The forearm of a patient positioner is a 25.4 mm aluminium floor plate that needs an upper half to make it stiff. From the elbow axis, the plate has a round end of 180 radius and narrows to 171 half-width at 919 mm, where the upper half ends, open, 3 mm before the wrist. On the plate stand a 300 mm round reducer at the elbow, a motor 80 square at x = 88 that rises 255 mm, and a bulkhead at x = 845 to 880, up to 225 high. On the bulkhead's front sits the wrist's reducer, 221 mm round, which is 223 high as far as x = 915. The couch swings over everything at 334 mm. The arm sees 7.5 kN m of bending and 3.1 kN m of torque. Eight a year.

Alone, the 360 mm wide floor would see 7.5 kN m / 38,700 mm3 = 194 MPa and sag badly. A deep cover screwed down all round turns it into a closed box, where the same moment gives about 5 MPa. Stiffness is the aim, so walls are 16 mm and the top 12.

Eight a year suits sand casting in A356, round a core, with 1.5 degrees of draft on the walls and 1 on the open end, where the 3 mm seam widens to 7 at the top. The top is level over the elbow and leaves about 11 mm above the motor. It then slopes down toward the wrist and clears the bulkhead and the wrist's reducer by only 3 mm. A sand casting can be off by as much, so it gets 5 mm to mill off the rim, and that cut is set from the ceiling inside: 226 mm at the open end.

Inside the lower edge runs a rim 26 mm wide, blended into the wall. It takes 26 M10 screws 89 to 114 mm apart, and still clears the reducer by 4 mm. Two 12 mm dowels fix the position. Only the rim is machined: milled flat, tapped, and reamed together with the floor. Its holes are set from the inside of its round end, which keeps the 4 mm. The length can be off by 3 mm too, so where a casting comes out long, its open end is ground back until the seam to the wrist is 3 mm.

The part in CadQuery (millimetres):

```python
"""Forearm hood."""

import math
import cadquery as cq

INCH = 25.4


def sin(a):
    return math.sin(math.radians(a))


def cos(a):
    return math.cos(math.radians(a))


def tan(a):
    return math.tan(math.radians(a))


FOREARM_L = 1170
ELBOW_R = 180
DRAFT = 1.5
HOOD_H = (303, 263)
HOOD_FLAT = 130
HOOD_WALL = 16
HOOD_TOP = 12
HOOD_EDGE = 35
HEAD_W = 340
HOOD_RIM = (26, 24, 50)  # width and height of the rim inside the hood, and its blend into the wall: screwed to the floor by it, the hood makes a box
HEAD_BACK = 248
SEAM = 3
HOOD_END = FOREARM_L - HEAD_BACK - SEAM
DOWEL = (12, 40)


def drilled(d, depth, at):
    """Holes that end in the drill's point, beyond their depth."""
    r = d / 2
    drill = (
        cq.Workplane("XZ")
        .polyline([(0, 0), (r, 0), (r, depth), (0, depth + r / tan(59))])
        .close()
        .revolve(360, (0, 0, 0), (0, 1, 0))
        .val()
    )
    return cq.Workplane("XY").pushPoints(at).eachpoint(lambda loc: drill.moved(loc))


def hull(z, r0, r1, length):
    """Two circles on the x axis and their tangents."""
    a = math.degrees(math.asin((r0 - r1) / length))
    return (
        cq.Workplane("XY", origin=(0, 0, z))
        .moveTo(r0 * sin(a), -r0 * cos(a))
        .lineTo(length + r1 * sin(a), -r1 * cos(a))
        .threePointArc((length + r1, 0), (length + r1 * sin(a), r1 * cos(a)))
        .lineTo(r0 * sin(a), r0 * cos(a))
        .threePointArc((-r0, 0), (r0 * sin(a), -r0 * cos(a)))
        .close()
    )


def rim_points(r0, r1, length, back, stations):
    """Points on a hull: at these angles of its first circle, and at these parts of its flanks."""
    a = math.degrees(math.asin((r0 - r1) / length))
    side = [(r0 * sin(a) + k * length * cos(a) ** 2, r0 * cos(a) - k * length * cos(a) * sin(a)) for k in stations]
    half = [(r0 * cos(b), r0 * sin(b)) for b in back] + side
    return half + [(x, -y) for x, y in half]


def forearm_plan(z, inset=0.0):
    """It runs on past the hood's end."""
    return hull(z, ELBOW_R - inset, HEAD_W / 2 - inset, HOOD_END + 100)


HOOD_RIM_LINE, HOOD_PITCH = (ELBOW_R - HOOD_RIM[0] / 2, (HEAD_W - HOOD_RIM[0]) / 2, HOOD_END + 100), 0.087
HOOD_SCREWS = rim_points(*HOOD_RIM_LINE, [160, 125], [HOOD_PITCH * k for k in range(11)])
HOOD_DOWELS = rim_points(*HOOD_RIM_LINE, [], [7.5 * HOOD_PITCH])
HOOD_MOUTH = cq.Plane(origin=(HOOD_END, 0, 0), xDir=(0, 1, 0), normal=(cos(1), 0, sin(1)))


def hood_body(side, top, edge, stock):
    high, low = (h - INCH - top for h in HOOD_H)
    end = low - (high - low) * 400 / (HOOD_END - HOOD_FLAT)
    fall = math.degrees(math.atan2(high - low, HOOD_END - HOOD_FLAT))
    bend = 2000 * tan(fall / 2)  # from the corner to the ends of its 2000 mm radius
    slope = (
        cq.Workplane("XZ")
        .moveTo(HOOD_FLAT - 100, high)
        .lineTo(HOOD_FLAT - bend, high)
        .tangentArcPoint((HOOD_FLAT + bend * cos(fall), high - bend * sin(fall)), relative=False)
        .lineTo(HOOD_END + 400, end)
        .lineTo(HOOD_END + 400, high + 9)
        .lineTo(HOOD_FLAT - 100, high + 9)
        .close()
        .extrude(ELBOW_R, both=True)
    )
    return (
        forearm_plan(-stock, side - stock * tan(DRAFT))
        .extrude(high + stock, taper=DRAFT)
        .cut(slope)
        .edges("not |Y")
        .filter(lambda e: e.BoundingBox().zmin > end - 1 and e.Length() > 1)
        .fillet(edge)
    )


def hood_core(stock):
    """The hood's hollow, which runs on past its open end."""
    width, height, blend = HOOD_RIM
    rim = (
        forearm_plan(-stock)
        .extrude(height + blend + stock)
        .cut(forearm_plan(-stock, width).extrude(height + blend + stock))
        .cut(
            forearm_plan(height + blend, HOOD_WALL)
            .extrude(-blend, taper=math.degrees(math.atan2(width - HOOD_WALL, blend)))
        )
    )
    return hood_body(HOOD_WALL, HOOD_TOP, HOOD_EDGE - HOOD_WALL, stock).cut(rim)


def hood_block(stock=0):
    beyond = cq.Workplane(HOOD_MOUTH).rect(1000, 1000).extrude(500)
    return hood_body(0, 0, HOOD_EDGE, stock).cut(beyond)


def make_forearm_hood():
    return (
        hood_block()
        .cut(hood_core(5))
        .cut(cq.Workplane("XY").pushPoints(HOOD_SCREWS).circle(10 / 2).extrude(28))
        .cut(drilled(DOWEL[0] + 0.02, 24, HOOD_DOWELS))
    )


result = make_forearm_hood()
```
